Twelve leads and air tubes, a bundle of 16 × 10 mm, pass up through the hollow input shaft of a robot's swivel reducer. The shaft spins at up to 3,125 rpm and would chafe them through. Design what keeps them apart. Measure Z in mm from the reducer's fixed face, upward. The shaft's bore is 36 and runs from Z −29 to Z 40. The reducer's output cover ends at Z 43, has a 45.1 bore, and offers three M3 threads on a 59 circle at 60°, 180° and 300°. The part turns with that cover, ±170°, while the bundle twists and rubs inside. A harness bracket is screwed on top, through two of the same threads. A motor plate lies below, at Z −35. Greasy, closed space; 800 a year.

The bundle needs a smooth wall that doesn't spin with the shaft, so this is a thin tube hung from the output cover by a flange. It is turned from 6061-T6 bar.

The tube is 35 mm outside, which leaves 0.5 mm all round in the 36 mm shaft. Its 31 mm bore gives a 2 mm wall and ample room for a bundle of 16 × 10 mm. It ends at Z −32, 3 mm past the shaft, so no lead can touch the shaft's edge, and still 3 mm above the motor plate.

At the top, a 45 mm shoulder centres it in the cover's 45.1 mm bore. The shoulder starts at Z 41, 1 mm clear of the shaft. The flange is 67 mm across and 3 mm thick, with three 3.4 mm holes. A 2 mm chamfer eases the upper mouth where the leads bend out.

The model, in build123d:

```python
"""S guard tube."""

import math
from dataclasses import dataclass
from build123d import *

lead = 0.5  # lead-in chamfers
squeezed = 0.8
pitch = {3: 0.5, 4: 0.7, 5: 0.8, 6: 1, 8: 1.25, 10: 1.5}
tap_drill = {3: 2.5, 4: 3.3, 5: 4.2, 6: 5, 8: 6.8, 10: 8.5}
clear = {3: 3.4, 4: 4.5, 5: 5.5, 6: 6.6, 8: 9, 10: 12}
point = math.tan(math.radians(20))  # of a 140 degree drill


def above(z, x=0, y=0):
    return Plane((x, y, z), (1, 0, 0), (0, 0, 1))


def front(x, y=0, z=0):
    """Faces +X. Its X and Y are y and z."""
    return Plane((x, y, z), (0, 1, 0), (1, 0, 0))


def polar(r, angle):
    return r * math.cos(math.radians(angle)), r * math.sin(math.radians(angle))


def ring(d, count, start=0):
    return [polar(d / 2, start + 360 * k / count) for k in range(count)]


def half_section(corners):
    """A section to revolve about Z, from corners (diameter, z) or (diameter, z, chamfer)."""
    return Face(Wire.make_polygon([(d / 2, 0, z) for d, z in chamfered(corners)]))


def chamfered(corners):
    points = []
    for k, (d, z, *size) in enumerate(corners):
        for d2, z2, *_ in (corners[k - 1], corners[(k + 1) % len(corners)]) if size else ():
            share = size[0] / math.hypot((d2 - d) / 2, z2 - z)
            points.append((d + (d2 - d) * share, z + (z2 - z) * share))
        points += [(d, z)] * (not size)
    return points


def turned(profile, plane=Plane.XY):
    """A solid of revolution about the plane's Z, from (radius, z) corners."""
    face = Face(Wire.make_polygon([(r, 0, z) for r, z in profile]))
    return Solid.revolve(face, 360, Axis.Z).moved(plane.location)


def stepped(steps, plane):
    """A round bar along the plane's Z, from (diameter, z) corners."""
    return turned([(0, steps[0][1]), *[(d / 2, z) for d, z in steps], (0, steps[-1][1])], plane)


def rounded(plane, length, width, corner, x=0, y=0):
    """A rectangle with round corners on the plane."""
    outline = Wire.make_rect(length, width, Plane((x, y, 0)))
    return (outline.fillet_2d(corner, outline.vertices()) if corner else outline).moved(plane.location)


@dataclass
class Cut:
    """A machined feature. Its plane lies on the face where it starts, with Z toward the tool; depth runs into the piece, over is what stands above the plane."""

    kind: str  # face, pocket, contour, trough, seat, bore, groove, spot, cone, drill, ream, tap
    name: str
    plane: Plane
    d: float | tuple | Face  # diameter, thread, (length, width, corner radius), or what a contour leaves standing
    depth: float = 0
    spots: list | tuple = ((0, 0),)
    was: float = 0  # the diameter before the cut
    over: float = 0
    through: float = 0  # a tap goes through a wall of this thickness

    def drilled(self):
        """Depth of a tapped hole's full-size core hole."""
        return self.through + 2 * pitch[self.d] + 0.5 if self.through else self.depth + 2 * pitch[self.d]

    def room(self):
        """What the cut takes away, about its own axis."""
        if self.kind in ("face", "pocket"):
            return Solid.extrude(Face(rounded(above(-self.depth), *self.d)), (0, 0, self.depth + self.over))
        if self.kind == "contour":
            return Solid.extrude(Face(Wire.make_circle(self.was / 2 + 1), [self.d.outer_wire()]), (0, 0, -self.depth))
        if self.kind == "trough":
            return stepped([(self.d, -self.depth / 2), (self.d, self.depth / 2)], front(0))
        r, top, end = self.d / 2, self.over, -self.depth
        if self.kind == "tap":
            core, floor = tap_drill[self.d] / 2, -self.drilled()
            end = -self.through - 2 * pitch[self.d] if self.through else end
            return turned([(0, top), (r, top), (r, end), (core, end), (core, floor), (0, floor - core * point)])
        if self.kind in ("drill", "ream"):
            return turned([(0, top), (r, top), (r, end), (0, end - r * point)])
        if self.kind == "cone":
            return turned([(0, 0), (r, 0), (0, -r)])
        if self.kind == "bore":
            return turned([(0, 0), (r + lead, 0), (r, -lead), (r, end), (0, end)])
        return turned([(0, top), (r, top), (r, end), (0, end)])

    def places(self):
        return spread(self.plane, self.spots)


def machine(cuts):
    """Takes each feature out of the part being built."""
    for cut in cuts:
        with Locations(*cut.places()):
            add(cut.room(), mode=Mode.SUBTRACT)


def holes(name, plane, size, spots, depth):
    return Cut("drill", name, plane, clear[size], depth + 1, spots)


def spread(plane, spots):
    return [plane.location * Pos(*spot) for spot in spots]


@dataclass(frozen=True)
class HollowReducer:
    """A strain wave unit with a hat, a crossed-roller bearing and a hollow input shaft. Z rises from its fixed face."""

    size: int
    ratio: int
    inner: float
    pilot: float
    circle: float
    outer: float
    out_circle: float
    out_pilot: float
    bolt: int
    shaft: float
    hollow: float
    reach: float
    top: float
    first: float  # the angle of the first screw in the fixed face
    grams: tuple
    bolts, low, high, spigot = 12, 11, 23, 4

    def spots(self):
        return ring(self.circle, self.bolts, self.first)

    def out_spots(self):
        return ring(self.out_circle, self.bolts, 15)


s_gear = HollowReducer(32, 50, 114, 88, 100, 142, 132, 115, 5, 45, 36, 29, 43, 15, (1200, 1600, 650))  # its bearing takes 580 N m of tilt; the peak of the robot's shoulder drive gives 345
foot_t = 15
floor_z = 5.5
floor_t = 2
washer_size = (10.5, 20, 2)


def guard_spots(gear):
    return ring(gear.shaft + 14, 3, 60)


guard_t, guard_past = 3, 3


def guard_bore(gear):
    return gear.hollow - (5 if gear is s_gear else 4)


def guard_section(gear):
    end, tube, bore, top = -gear.reach - guard_past, gear.hollow - 1, guard_bore(gear), gear.top + guard_t
    flange = 2 * math.hypot(*guard_spots(gear)[0]) + 8
    return [(bore, end, 0.7), (tube, end, 0.3), (tube, gear.top - 2), (gear.shaft, gear.top - 2, lead), (gear.shaft, gear.top), (flange, gear.top), (flange, top, lead), (bore, top, 2)]


def guard_cuts(gear):
    return [holes("flange screws", above(gear.top + guard_t), 3, guard_spots(gear), guard_t)]


floor_bolt = 30  # M10
base = Pos(0, 0, floor_bolt - foot_t - washer_size[2])  # where the robot's foot stands in the whole assembly; the tube doesn't use it


def on(frame, plane):
    return frame * plane.location


floor = on(base, above(floor_z - squeezed - floor_t))
section = guard_section(s_gear)
cuts = guard_cuts(s_gear)

with BuildPart() as piece:
    revolve(half_section(section), Axis.Z)
    machine(cuts)

result = piece.part
```
